- Holds a patient's stop switch on the flank of a robot column, and carries the button that frees the arm's brakes.
- Datum: column middle; x forward, y outward, z from the floor.
- Hand switch: 24 mm across, 85 mm long, with a 4 mm cord from its lower end behind a 9 mm strain relief. It is lifted out upward with one hand.
- Brake button: 19 mm panel type, 30 mm deep behind its face. The column has a 20 mm hole for it at x = -24, z = 716.
- The cord enters the column by a 10 mm hole at x = -24, z = 693, through a grommet for a 9 mm hole in 3 mm sheet.
- The column's skin is doubly curved: at z = 707 it lies at y = 123 at its widest and y = 95 at x = 24.
- Pushed and bumped by hand; wiped daily.
- 300 a year.

One piece has to fit a doubly curved skin and hold a cup, a button and a grommet. Powder printing in PA12 makes that hollow shape without a tool, and paint closes the surface for wiping.

The body is a saddle, 69 mm long and 50 mm high, with its face at y = 153. Its back copies the skin with 0.1 mm for adhesive, so the whole edge bonds. Most walls are 1.6 mm, but the face is 3 mm, because the button is pushed there and the grommet needs that thickness.

The cup has a 25 mm bore, 47 mm deep, with a flared mouth. That leaves 38 mm of the switch to grip. A 12 mm hole in the floor lets the strain relief through.

A 6 mm slit runs down the outer side of the cup. The 4 mm cord passes sideways through it, so the switch lifts out without threading.

The model, in CadQuery:

```python
"""Switch holster. A hollow saddle with a cup for the hand switch, slit for its cord; its face also carries the release button and the cord's grommet."""

import math
import cadquery as cq

COLUMN_ROWS = [(240, -255, 59, 270, 236, 2.45, 2.8), (270, -253, 36, 236, 222, 2.45, 2.7), (330, -250, -2, 184, 196, 2.4, 2.4), (420, -243, -39, 130, 166, 2.3, 2.1),
               (510, -234, -60, 94, 145, 2.2, 2.1), (630, -220, -70, 75, 128, 2.2, 2.1), (720, -206, -64, 80, 123, 2.2, 2.1), (840, -181, -38, 109, 129, 2.3, 2.05),
               (960, -148, 17, 171, 148, 2.3, 2.1), (1050, -124, 86, 238, 167, 2.3, 2.1), (1140, -101, 180, 320, 187, 2.3, 2.1)]
COLUMN_LEVELS = (238, 260, 282, 306, 335, 372, 420, 470, 520, 575, 630, 680, 730, 785, 840, 900, 960, 1020, 1075, 1130)
SHELL_WALL = 3
SHELL_DRAFT = 3  # the shells meet at a slight ridge, so that they leave their tools
POWER_BUTTON = (-207, 19)
HOLSTER_X, HOLSTER_Z, HOLSTER_FACE, HOLSTER_R, HOLSTER_WALL = (-45, 24), (682, 732), 153, 6, 1.6
RELEASE_BUTTON = (-24, 716)
CORD_Z = 693
HAND_SWITCH = (7, 136, 685)
HAND_SWITCH_D = 24
GROMMET_D = 9


def smooth(rows, x):
    """The values of the rows at x, on a curve that flows through them."""
    def rate(i, c):
        a, m, b = rows[max(i - 1, 0)], rows[i], rows[min(i + 1, len(rows) - 1)]
        if a is m or b is m:
            return (b[c] - a[c]) / (b[0] - a[0])
        return ((m[c] - a[c]) / (m[0] - a[0]) * (b[0] - m[0]) + (b[c] - m[c]) / (b[0] - m[0]) * (m[0] - a[0])) / (b[0] - a[0])
    k = max(0, min(len(rows) - 2, sum(row[0] <= x for row in rows) - 1))
    h = rows[k + 1][0] - rows[k][0]
    t = (x - rows[k][0]) / h
    return [(1 + 2 * t) * (1 - t) ** 2 * rows[k][c] + t * (1 - t) ** 2 * h * rate(k, c) + t * t * (3 - 2 * t) * rows[k + 1][c] + t * t * (t - 1) * h * rate(k + 1, c)
            for c in range(1, len(rows[0]))]


def steps(first, last, count):
    return [first + (last - first) * k / count for k in range(count + 1)]


def oval(angle, fullness):
    """A point of the unit superellipse."""
    c, s = math.cos(angle), math.sin(angle)
    r = (abs(c) ** fullness + abs(s) ** fullness) ** (-1 / fullness)
    return r * c, r * s


def inset(surface, level, angle, depth, axis):
    """The point at that level which lies depth under a lofted surface, measured square to it."""
    if not depth:
        return surface(level, angle)
    source = level
    for _ in range(3):
        at = surface(source, angle)
        normal = (surface(source, angle + 1e-3) - surface(source, angle - 1e-3)).cross(surface(source + 0.5, angle) - surface(source - 0.5, angle)).normalized()
        source = level + depth * normal.dot(axis)
    point = at - normal * depth
    return point + axis * (level - point.dot(axis))


def slab(x, y, z):
    """A box between the given limits."""
    return cq.Workplane("XY", origin=(x[0], y[0], z[0])).box(x[1] - x[0], y[1] - y[0], z[1] - z[0], centered=False)


def shell_point(side, z, angle, depth=0):
    """A point of the front (1) or rear (-1) shell; angle runs from seam to seam and a little past."""
    def surface(z, angle):
        rear, widest, front, half, behind, ahead = smooth(COLUMN_ROWS, z)
        tip, (u, v) = (front if side > 0 else rear), oval(angle, ahead if side > 0 else behind)
        lean = math.tan(math.radians(SHELL_DRAFT)) * abs(tip - widest)
        return cq.Vector(widest + (tip - widest) * u, side * (half * max(abs(v), u < 0) - lean * u * abs(v)) * math.copysign(1, v), z)
    return inset(surface, z, angle, depth, cq.Vector(0, 0, 1))


def shell_curve(side, z, depth, past):
    points = [shell_point(side, z, a, depth) for a in steps(-math.pi / 2 - past, math.pi / 2 + past, 20)]
    return cq.Edge.makeSpline(points, parameters=[float(k) for k in range(len(points))])


def column_half(side, depth=0):
    """The solid behind the front or the rear skin, reaching a little past the seam."""
    curves = [shell_curve(side, z, depth, 0.08 + 0.02 * depth) for z in (COLUMN_LEVELS[0] - depth, *COLUMN_LEVELS[1:-1], COLUMN_LEVELS[-1] + depth)]
    return cq.Solid.makeLoft([cq.Wire.assembleEdges([c.trim(0, 10), c.trim(10, 20), cq.Edge.makeLine(c.endPoint(), c.startPoint())]) for c in curves])


GLUE_LINE = 0.1  # what is bonded to a formed cover is held on a fixture, and a thicker bead takes up the tolerance of the forming

(rear, front), (low, high), (x, y, floor), t = HOLSTER_X, HOLSTER_Z, HAND_SWITCH, HOLSTER_WALL
inner_face = HOLSTER_FACE - SHELL_WALL

# hollow saddle
part = slab((rear, front), (HOLSTER_FACE - 86, HOLSTER_FACE), HOLSTER_Z).edges("|Z").fillet(HOLSTER_R)
part = part.cut(slab((rear + t, front - t), (inner_face - 86, inner_face), (low + t, high - t)).edges("|Z").fillet(HOLSTER_R - t))

# cup, joined to the face and fitted to the column
part = part.union(cq.Workplane("XY", origin=(x, y, low)).circle((HAND_SWITCH_D + 1 + 2 * t) / 2).extrude(high - low))
part = part.union(slab((x - 5, front - t), (y, inner_face), HOLSTER_Z))
part = part.cut(cq.Workplane(obj=column_half(1, -GLUE_LINE)))

# seat of the hand switch, and the slit for its cord
part = (
    part.copyWorkplane(cq.Workplane("XY", origin=(0, 0, high)))
    .pushPoints([(x, y)])
    .cskHole(HAND_SWITCH_D + 1, HAND_SWITCH_D + 2.6, 90, depth=high - floor)
)
part = part.cut(cq.Workplane("XY", origin=(x, y, low)).circle(12 / 2).extrude(floor - low))
part = part.cut(slab((x - 3, x + 3), (y, HOLSTER_FACE), HOLSTER_Z))

# release button and grommet
face = cq.Workplane("XZ", origin=(0, HOLSTER_FACE, 0))
part = part.cut(face.center(*RELEASE_BUTTON).circle((POWER_BUTTON[1] + 0.4) / 2).extrude(SHELL_WALL))
part = part.cut(face.center(RELEASE_BUTTON[0], CORD_Z).circle(GROMMET_D / 2).extrude(SHELL_WALL))

result = part
```
